An M5 × 0.8 setting screw in a milling cutter must not creep when the cut pulses on it, yet must still turn by hand. This small piece sits in the screw's thread and brakes it. Taking the screw's axis as datum, its blind cross hole is 1.9 mm across, has its flat floor on the axis, and opens at the thread's crests, 2.5 mm out. The mating steel thread has its crests 2.1 mm and its roots 2.5 mm from the axis. The load on the screw is 600 N, which could turn a frictionless thread with 0.08 N m. The piece must stay in its hole while the screw is run in, and survive repeated small adjustments near warm steel and coolant. 3,000 are needed a year.

The brake has to yield to a steel thread without scoring it, and spring back against it, so I choose PA6. It is turned and parted off from rod; 3,000 a year don't call for a mould.

At 2 mm across it is 0.1 mm tight in its hole and needs no glue. At 2.5 mm long it ends level with the screw's crests, so the mating thread sinks 0.4 mm into it. Whether that drag exceeds 0.08 N m at a comfortable hand torque is still to be tested.

The outer end has a 0.55 mm chamfer. With a square end, its corner would reach √(2.5² + 1²) = 2.69 mm from the axis, past the roots of the mating thread, and would be sheared as the screw enters. The chamfer lets the thread ride up onto the nylon.

The part in FreeCAD (millimetres):

```python
"""Locking pellet. Level with the screw's crests, so the body's thread sinks 0.4 into it."""

import FreeCAD as App
import Part
from FreeCAD import Vector

ADJ_D = 5
PELLET_D = 2
PELLET_CHAMFER = 0.55

pellet = Part.makeCylinder(PELLET_D / 2, ADJ_D / 2)
top = [e for e in pellet.Edges
       if isinstance(e.Curve, Part.Circle) and abs(e.CenterOfMass.z - ADJ_D / 2) < 1e-6]
pellet = pellet.makeChamfer(PELLET_CHAMFER, top)

result = pellet
Part.show(result)
```
